A robotic fish hangs in its tank from a float, and is lifted out by the same point. An arm carries that point over the nose, where it can be moved until the fish hangs level.

Datum: centre of the frame's rear face; x forward, z up, in mm.

- Foot: a pocket in the frame's back, 5.6 wide, floor at z 48.7, from x 11.7 to an open front at x 48. Two 2 mm pins cross it at x 22 and 42, z 52, and are glued.
- A hanging link is clamped to the arm's side by an M3 screw, anywhere from x 32 to x 70. It is 8 wide and 3 thick, lies flat on the arm's right side and rises past its top.
- Load: 24 N upward on that screw, at any of its places.
- A rubber nose, with its top at z 51.4, is pulled on from the front beneath the arm.
- Two red camera spots, 12 × 6, are glued on top, one toward each end: centred at x 22, on the slope, and at x 69.
- Fresh water. Three arms a year.

The whole arm is a flat profile 5 mm thick, so it drops into the pocket with 0.3 mm of play a side. Nylon powder printing makes it without a tool and leaves it tough enough for a jerk. The pin holes are 2.3 mm, which leaves room for glue and needs no drilling.

A straight slot, 3.5 mm wide from x 30 to 72, lets the link slide without steps. It leaves a strip 3 mm high above and below. The worst place for the link is x 70, where the lower strip carries nearly all of the load over its free 21.5 mm: 24 × 21.5 / 2 = 258 N mm on 7.5 mm³ gives 34 MPa, against about 45 for the nylon.

With the link at x 70, the front pin sees 24 × 48 / 20 = 58 N, or 5.8 MPa in its hole.

The underside runs at z 57, which leaves 5.6 mm for the nose to pass. A small gusset fills the corner where the arm leaves the foot.

Centred, the front camera spot is in the link's way. It is 6 mm wide on a 5 mm arm, so it overhangs by 0.5 mm a side, and the link strikes it at about x 60, 10 mm short of its last place. Both spots are therefore glued 0.8 mm off centre, away from the link, which passes with 0.3 mm to spare. On the left they overhang by 1.3 mm, above the screw's head. The rear spot moves too, so that the line through both still runs along the fish; with the front one alone it would be 1° out.

The spots go on before the arm is pinned into the frame. The arm lies on its right side on a flat table, and each spot stands on three sheets of paper, 0.3 mm in all, while its glue sets. The arm itself needs no mark.

CAD program (CadQuery, mm):

```python
"""Float arm. The float's link is slid along the slot until the fish hangs level.

Drawn lying flat: x is the brief's x, y is the brief's z, and the thickness runs along the program's z, from 0 to 5.
"""

import cadquery as cq

RING_SHOWN = 48
RIDGE_REAR = 9
ARM_THICK, ARM_FOOT_Z, ARM_UNDER_Z, ARM_TOP_Z, ARM_TIP_X = 5, 49, 57, 66.5, 76
ARM_REAR, ARM_KNEE_X, ARM_GUSSET = (RIDGE_REAR + 3, ARM_FOOT_Z + 3), 29, 3  # the ramp's foot (x, z) and its head
ARM_SLOT_X, ARM_SLOT_WIDE, ARM_SLOT_Z = (30, 72), 3.5, (ARM_UNDER_Z + ARM_TOP_Z) / 2
ARM_PINS_X = (22, 42)
ARM_PIN_Z = 52
ARM_PIN_HOLE = 2.3

rear, front = ARM_REAR[0], RING_SHOWN - 0.5
arm = (
    cq.Workplane("XY")
    .polyline([(rear, ARM_FOOT_Z), (front, ARM_FOOT_Z), (front, ARM_UNDER_Z - ARM_GUSSET), (front + ARM_GUSSET, ARM_UNDER_Z),
               (ARM_TIP_X, ARM_UNDER_Z), (ARM_TIP_X, ARM_TOP_Z), (ARM_KNEE_X, ARM_TOP_Z), ARM_REAR])
    .close()
    .moveTo(sum(ARM_SLOT_X) / 2, ARM_SLOT_Z)
    .rect(ARM_SLOT_X[1] - ARM_SLOT_X[0], ARM_SLOT_WIDE)
    .pushPoints([(x, ARM_PIN_Z) for x in ARM_PINS_X])
    .circle(ARM_PIN_HOLE / 2)
    .extrude(ARM_THICK)  # the link slides on the face at z = 5; both camera spots are glued 0.3 inside it
)

result = arm
```
